This part closes a steering servo's gear room, and the whole servo hangs from it. Millimetres; z from the servo's base, x from its middle, y = 0 unless given.
- Sits on a 40 x 20 case at z 22, over a spigot 38.1 x 18.1, 1.6 high, with a 0.6 O-ring.
- Chassis: seats at z 26, M3 or M4 screws or 4.5 grommets on 48 x 10.
- M2 screws come up to z 28 at ±17.4, ±7.4. M1.6 screws go down into the case at x -3.7, y ±7.9.
- Gears up to z 34: 17.1 across at x -10.25, 14.5 at x 0.5, 13.7 at x 9.5.
- Output bearing 13 x 3.5, underside z 34.3, 580 N. Above it a seal: flange 12.1 x 0.8, rim 9.3 up to z 39.
- Bushes from z 34.3 up: 4.5 x 2.1 at x 0.5, 3.5 x 1.6 at x 9.5.
- A ring turns above z 39.2. Link load: 195 N sideways at z 46.
- IP67.

Bearing, bushes and spigot must share one alignment, so the cap is milled from 6061-T6 bar with all of those seats cut in one set-up from below, then anodised.

The gear room follows the three gears and clears the largest by 0.2 mm, which leaves 1.25 mm of side wall. Its roof is 3.2 mm thick, less than the bearing's width, so an octagonal boss rises 1.5 mm above the flat top. The boss also takes the seal, whose flange is trapped between the bearing and a lip with a 9.3 mm opening.

The lugs are 2.5 mm thick. The link load's tilt puts about 195 N on each mounting screw; 4 mm from the end wall that bends the lug to 76 MPa. The holes are 4.5 mm and open to the tip, and a 0.5 mm fillet runs along the lug's root on top.

The M1.6 heads sit in counterbores with a small O-ring pocket under each. The M2 threads are blind, so they can't leak.

The model, in CadQuery:

```python
"""Top cap."""

import math
import cadquery as cq

LENGTH, WIDTH, HEIGHT = 40, 20, 37.5
BEVEL = 1.6  # upright corners
TOP_CHAMFER = 1
BOSS_AF, BOSS_CORNER_R, BOSS_TOP, BOSS_CHAMFER = 15, 4, 39, 0.9  # an octagon with round corners
LUG_SPAN, LUG_Z, LUG_T = 54, 26, 2.5
LUG_TIP_WIDTH, LUG_CORNER_R, LUG_PRONG_R, LUG_ROOT_R = 19.4, 2.2, 0.4, 0.5
MOUNT_X, MOUNT_Y, MOUNT_D, MOUNT_SLOT = 48, 10, 4.5, 3.2  # standard servo mounting pattern
UPPER_SEAM = 22
SPIGOT_INSET, SPIGOT_H, SPIGOT_R = 0.95, 1.6, 1.6
SKIRT_INSET, SKIRT_LEAD_IN, GLAND_H = 0.5, 0.2, 0.85
PILOT_PLAY = 0.025
LEAD_IN = 0.3
DECK = UPPER_SEAM + SPIGOT_H
M1_6_CLEAR = 1.8
M2_D, M2_PITCH, M2_DRILL = 2, 0.4, 1.6
CASE_SCREWS = [(i * 17.4, j * 7.4) for i in (-1, 1) for j in (-1, 1)]
CASE_THREAD = 5.1
TOP_SCREWS = [(-3.7, j * 7.9) for j in (-1, 1)]
TOP_SEAT, TOP_BORE_D, TOP_NOTCH_W = 35.8, 3.6, 2.2
TOP_POCKET_D = 2.4
TOP_POCKET_H = 0.28
WHEEL_C_MODULE, WHEEL_C_TEETH, PINION_B_TEETH = 0.4, 35, 10
OUTPUT_WHEEL_MODULE, OUTPUT_WHEEL_TEETH, PINION_C_TEETH = 0.5, 33, 10
CENTRE_X = 0.5  # gears A and C
OUTPUT_X = CENTRE_X - OUTPUT_WHEEL_MODULE * (OUTPUT_WHEEL_TEETH + PINION_C_TEETH) / 2
FAR_X = CENTRE_X + WHEEL_C_MODULE * (WHEEL_C_TEETH + PINION_B_TEETH) / 2  # gear B
FINE_FIT = 0.01
CAP_INSERT_OUTER, CAP_INSERT_SEAT = 4.5, 2.3
FAR_INSERT_OUTER, FAR_INSERT_SEAT = 3.5, 1.8
CEILING = 34.3
BEARING_OUTER, BEARING_WIDTH = 13, 3.5  # size 686, one in the deck and one in the cap
SEAL_WAY_D, SEAL_CHAMFER = 9.3, 0.35
SEAL_SEAT_D, SEAL_SEAT_H, SEAL_Z = 11.8, 0.8, CEILING + BEARING_WIDTH  # shut in between bearing and boss
OUTPUT_ROOM_R, CENTRE_ROOM_R, FAR_ROOM_R, FAR_ROOM_X = 8.75, 7.45, 8.35, (3, 9.9)


def level(z):
    return cq.Workplane("XY", origin=(0, 0, z))


def case_outline(inset=0.0, rounded=False):
    """The case in plan, set in all round; rounded ones run parallel to the spigot."""
    plan = (
        cq.Sketch()
        .rect(LENGTH - 2 * inset, WIDTH - 2 * inset)
        .vertices()
        .chamfer(BEVEL - inset * (2 - math.sqrt(2)))
        .reset()
    )
    if rounded:
        plan = plan.vertices().fillet(SPIGOT_R + SPIGOT_INSET - inset).reset()
    return plan


def lug_prism():
    """The lugs' outline with the mounting holes, over the full height."""
    root = LENGTH / 2 - BEVEL
    half = [(-LUG_SPAN / 2, LUG_TIP_WIDTH / 2), (-root, WIDTH / 2), (root, WIDTH / 2), (LUG_SPAN / 2, LUG_TIP_WIDTH / 2)]
    return (
        cq.Workplane("XY")
        .polyline([(x, -y) for x, y in half] + half[::-1])
        .close()
        .extrude(HEIGHT)
        .edges("|Z")
        .edges("<X or >X")
        .fillet(LUG_CORNER_R)
        .rarray(MOUNT_X, MOUNT_Y, 2, 2)
        .circle(MOUNT_D / 2)
        .cutBlind(HEIGHT)
        .rarray(LUG_SPAN, MOUNT_Y, 2, 2)
        .rect(LUG_SPAN - MOUNT_X, MOUNT_SLOT)
        .cutBlind(HEIGHT)
        .edges("|Z")
        .filter(
            lambda e: abs(e.Center().x) > LUG_SPAN / 2 - 0.01
            and abs(abs(e.Center().y) - MOUNT_Y / 2 - MOUNT_SLOT / 2) < 0.01
        )
        .fillet(LUG_PRONG_R)
    )


def boss_outline():
    return (
        cq.Sketch()
        .regularPolygon(BOSS_AF / 2 / math.cos(math.pi / 8), 8, 22.5)
        .vertices()
        .fillet(BOSS_CORNER_R)
        .reset()
    )


def gear_room():
    height = CEILING - DECK
    return (
        level(DECK)
        .moveTo(OUTPUT_X, 0)
        .circle(OUTPUT_ROOM_R)
        .extrude(height)
        .moveTo(CENTRE_X, 0)
        .circle(CENTRE_ROOM_R)
        .extrude(height)
        .moveTo(sum(FAR_ROOM_X) / 2, 0)
        .slot2D(FAR_ROOM_X[1] - FAR_ROOM_X[0] + 2 * FAR_ROOM_R, 2 * FAR_ROOM_R)
        .extrude(height)
    )


def drill_depth(pitch, depth):
    return depth + 2 * pitch


def tapped(d, pitch, drill, depth):
    """A blind thread, upwards from z = 0, with the point of a 140 degree drill."""
    r, drill_r = d / 2, drill / 2
    drilled = drill_depth(pitch, depth)
    point = drilled + drill_r * math.tan(math.radians(20))
    return (
        cq.Workplane("XZ")
        .polyline([(0, 0), (r, 0), (r, depth), (drill_r, depth), (drill_r, drilled), (0, point)])
        .close()
        .revolve(360, (0, 0), (0, 1))
    )


def seat(diameter, depth, lead_in=LEAD_IN):
    """A flat-bottomed bore with a lead-in, upwards from z = 0."""
    r = diameter / 2
    return (
        cq.Workplane("XZ")
        .polyline([(0, 0), (r + lead_in, 0), (r, lead_in), (r, depth), (0, depth)])
        .close()
        .revolve(360, (0, 0), (0, 1))
    )


def skirt_rebate():
    """The lead-in, the O-ring's gland and the pilot over it, from the seam up."""
    seam = level(UPPER_SEAM)
    lead_in = seam.placeSketch(case_outline(SKIRT_INSET - SKIRT_LEAD_IN, True)).extrude(SKIRT_LEAD_IN, taper=45)
    gland = seam.placeSketch(case_outline(SKIRT_INSET, True)).extrude(GLAND_H)
    pilot = seam.placeSketch(case_outline(SPIGOT_INSET - PILOT_PLAY, True)).extrude(SPIGOT_H)
    return lead_in.union(gland).union(pilot)


lug_top = LUG_Z + LUG_T

# a fillet runs round the body on top of the lugs, which trim it
cap = (
    level(LUG_Z)
    .box(LUG_SPAN + 2, WIDTH + 4, LUG_T, centered=(True, True, False))
    .union(level(UPPER_SEAM).placeSketch(case_outline()).extrude(HEIGHT - UPPER_SEAM))
    .edges(
        cq.selectors.BoxSelector(
            (-LENGTH / 2 - 0.1, -WIDTH / 2 - 0.1, lug_top - 0.01),
            (LENGTH / 2 + 0.1, WIDTH / 2 + 0.1, lug_top + 0.01),
        )
    )
    .fillet(LUG_ROOT_R)
    .intersect(lug_prism())
    .faces(">Z")
    .edges()
    .chamfer(TOP_CHAMFER)
)

# output boss with the seal's opening
boss = (
    level(HEIGHT)
    .placeSketch(boss_outline().moved(cq.Location(cq.Vector(OUTPUT_X, 0, 0))))
    .extrude(BOSS_TOP - HEIGHT)
    .faces(">Z")
    .edges()
    .chamfer(BOSS_CHAMFER)
)
cap = (
    cap.union(boss)
    .copyWorkplane(level(BOSS_TOP))
    .pushPoints([(OUTPUT_X, 0)])
    .cskHole(SEAL_WAY_D, SEAL_WAY_D + 2 * SEAL_CHAMFER, 90, BOSS_TOP - SEAL_Z)
)

# top screws: counterbores that open through the chamfer, O-ring pockets
top_bores = (
    level(TOP_SEAT)
    .pushPoints(TOP_SCREWS)
    .circle(TOP_BORE_D / 2)
    .extrude(HEIGHT - TOP_SEAT)
    .pushPoints([(x, y + math.copysign(TOP_BORE_D / 2, y)) for x, y in TOP_SCREWS])
    .rect(TOP_NOTCH_W, TOP_BORE_D)
    .extrude(HEIGHT - TOP_SEAT)
)
cap = (
    cap.cut(top_bores)
    .copyWorkplane(level(TOP_SEAT))
    .pushPoints(TOP_SCREWS)
    .cboreHole(M1_6_CLEAR, TOP_POCKET_D, TOP_POCKET_H, TOP_SEAT - UPPER_SEAM)
)

# inside: rebate, gear room, seats and threads
cap = (
    cap.cut(skirt_rebate())
    .cut(gear_room())
    .cut(seat(BEARING_OUTER - FINE_FIT, BEARING_WIDTH).translate((OUTPUT_X, 0, CEILING)))
    .cut(level(CEILING).moveTo(OUTPUT_X, 0).circle(SEAL_SEAT_D / 2).extrude(BEARING_WIDTH + SEAL_SEAT_H))
    .cut(seat(CAP_INSERT_OUTER, CAP_INSERT_SEAT).translate((CENTRE_X, 0, CEILING)))
    .cut(seat(FAR_INSERT_OUTER, FAR_INSERT_SEAT).translate((FAR_X, 0, CEILING)))
)
for x, y in CASE_SCREWS:
    cap = cap.cut(tapped(M2_D, M2_PITCH, M2_DRILL, CASE_THREAD).translate((x, y, DECK)))

result = cap
```
